Between a robot's elbow and its wrist, this part carries the load and encloses three concentric drive shafts, the largest 55 mm across. Measured along the shaft axis from its rear joint, it locates in a 160 mm bore there and in a 178 mm recess of the wrist gearbox 1,040 mm further on, with twelve M12 screws on a 204 mm circle at both ends; near the front it holds a 100 by 10 mm lip seal that runs on the gearbox's 70 mm input hub and keeps the grease in. The wrist centre lies 1,295 mm from the rear joint, where up to 15 kN m of bending arrives, with 4.3 kN m of twist; hose saddles clamp round the outside, and 300 are made each year.

Bending and twist together call for a round closed section. With 164 mm outside and a 12 mm wall the modulus is 203,000 mm³, so 15 kN m gives 74 MPa beside the rear flange, and the twist about 11 MPa. At that peak the wrist centre deflects by about 3 mm. The 140 mm bore leaves ample room round the shafts.

I cast it in ductile iron with both flanges, in sand round a foam pattern. Welding flanges to a tube would put the seams where the bending is greatest.

The flanges are 25 mm thick, 232 mm across at the rear and 256 mm at the front. A screw sees 4 × 15,000 / (12 × 0.204) = 25 kN, well under its preload. On the flanges' rough cast backs a screw would bend and lose preload, so all 24 holes have a spot face there, 20 mm across and 1 mm deep. It is cut from the joint's side, by a tool that goes through the hole and opens behind the flange. That leaves 24 mm under the heads, and the 45 mm screws reach 21 mm into their threads. Milled spigots centre both ends. Just behind the front face a collar narrows the bore and takes the seal, and two plugged M10 holes fill and drain the grease room ahead of it. A reamed 8 mm hole in the front flange takes a gauge for setting the roll axis to zero.

The part in CadQuery (millimetres):

```python
"""Forearm tube. The origin lies on the elbow's axis; the tube runs along y at z = 250, from its rear joint at y = 215 to its front one at y = 1255."""

from math import radians, tan
import cadquery as cq

FOREARM_UP = 250
LEAD = 0.8  # lead-in of milled seats
SLIP = 0.05  # comes off a pilot or a pin
PLAY = 0.15  # comes off the rear pilot
DATUM_D = 8  # reamed holes that take the gauge by which an axis is zeroed
TAP_DRILL = {10: 8.5}
CLEARANCE = {12: 13.5}
HEAD = {12: (18, 10)}  # ISO 4762: head, key
TUBE_D, TUBE_REAR, TUBE_FRONT, TUBE_FLANGE_T, TUBE_REAR_D, TUBE_PILOT = 164, 215, 1255, 25, 232, 160
TUBE_WALL = 12
TUBE_SPOT_DEPTH = 1  # spot faces under the screws' heads, on the flanges' cast backs; cut until clean
RECESS = 5
ROLL_FLANGE_D, ROLL_BODY_D = 256, 178
BOLT_CIRCLE = 204
PIN_SEAL_D, PIN_SEAL_T = 100, 10
TUBE_PILOT_H = 8
TUBE_BORE = TUBE_D - 2 * TUBE_WALL
TUBE_COLLAR, COLLAR_BORE, COLLAR_T = TUBE_FRONT - 16, 92, 14  # its seal shuts the roll reducer's grease in


def drill(d, depth):
    """A drilled hole from z = 0 down, with its pointed end."""
    return (
        cq.Workplane("XZ")
        .polyline([(0, 0), (d / 2, 0), (d / 2, -depth), (0, -depth - d / 2 / tan(radians(59)))])
        .close()
        .revolve(360, (0, 0, 0), (0, 1, 0))
    )


r, bore = TUBE_D / 2, TUBE_BORE / 2
rear_pilot, front_pilot = (TUBE_PILOT - PLAY) / 2, (ROLL_BODY_D - SLIP) / 2
rear_end, front_end = TUBE_REAR - TUBE_PILOT_H, TUBE_FRONT + RECESS
rear_back, front_back = TUBE_REAR + TUBE_FLANGE_T, TUBE_FRONT - TUBE_FLANGE_T
collar_back = TUBE_COLLAR - COLLAR_T
collar_slope = 6 / (r - 2 - COLLAR_BORE / 2)

tube = (
    cq.Workplane("XY", origin=(0, 0, FOREARM_UP))
    # rear pilot and flange
    .moveTo(bore, rear_end)
    .lineTo(rear_pilot - LEAD, rear_end)
    .lineTo(rear_pilot, rear_end + LEAD)
    .lineTo(rear_pilot, TUBE_REAR)
    .lineTo(TUBE_REAR_D / 2, TUBE_REAR)
    .lineTo(TUBE_REAR_D / 2, rear_back - 3)
    .tangentArcPoint((-3, 3))
    .lineTo(r + 9, rear_back)
    .tangentArcPoint((-9, 9))
    # front flange and pilot
    .lineTo(r, front_back - 9)
    .tangentArcPoint((9, 9))
    .lineTo(ROLL_FLANGE_D / 2 - 6, front_back)
    .tangentArcPoint((6, 6))
    .lineTo(ROLL_FLANGE_D / 2, TUBE_FRONT)
    .lineTo(front_pilot, TUBE_FRONT)
    .lineTo(front_pilot, front_end - LEAD)
    .lineTo(front_pilot - LEAD, front_end)
    .lineTo(bore, front_end)
    # collar with its seal's seat
    .lineTo(bore, TUBE_COLLAR)
    .lineTo(PIN_SEAL_D / 2 + LEAD, TUBE_COLLAR)
    .lineTo(PIN_SEAL_D / 2, TUBE_COLLAR - LEAD)
    .lineTo(PIN_SEAL_D / 2, TUBE_COLLAR - PIN_SEAL_T)
    .lineTo(COLLAR_BORE / 2, TUBE_COLLAR - PIN_SEAL_T)
    .lineTo(COLLAR_BORE / 2, collar_back)
    .lineTo(bore, collar_back - collar_slope * (bore - COLLAR_BORE / 2))
    .close()
    .revolve(360, (0, 0, 0), (0, 1, 0))
)

# screw holes; every third one also clamps the casting to the machine's table, its head below the face
sink = drill(18, 6).val()
for plane, y in (("XZ", TUBE_REAR), ("ZX", TUBE_FRONT)):
    face = cq.Workplane(plane, origin=(0, y, FOREARM_UP))
    holes = face.polarArray(BOLT_CIRCLE / 2, 15, 360, 12).circle(CLEARANCE[12] / 2).extrude(-TUBE_FLANGE_T)
    spots = (
        face.workplane(offset=-TUBE_FLANGE_T)
        .polarArray(BOLT_CIRCLE / 2, 15, 360, 12)
        .circle(HEAD[12][0] / 2 + 1)
        .extrude(TUBE_SPOT_DEPTH)
    )
    sinks = face.polarArray(BOLT_CIRCLE / 2, 45, 360, 4).eachpoint(lambda loc: sink.moved(loc), True)
    tube = tube.cut(holes).cut(spots).cut(sinks)

# plugged holes by which the gear room is filled or drained
ports = cq.Workplane("XY", origin=(0, TUBE_FRONT - 10, FOREARM_UP))
thread_end = ROLL_FLANGE_D / 2 - 14
tube = (
    tube.cut(ports.circle(TAP_DRILL[10] / 2).extrude(ROLL_FLANGE_D / 2, both=True))
    .cut(ports.workplane(offset=thread_end).circle(10 / 2).extrude(20))
    .cut(ports.workplane(offset=-thread_end).circle(10 / 2).extrude(-20))
)

datum = drill(DATUM_D, 12).rotate((0, 0, 0), (0, 1, 0), 90).translate((ROLL_FLANGE_D / 2, TUBE_FRONT - 10, FOREARM_UP))

result = tube.cut(datum)
```
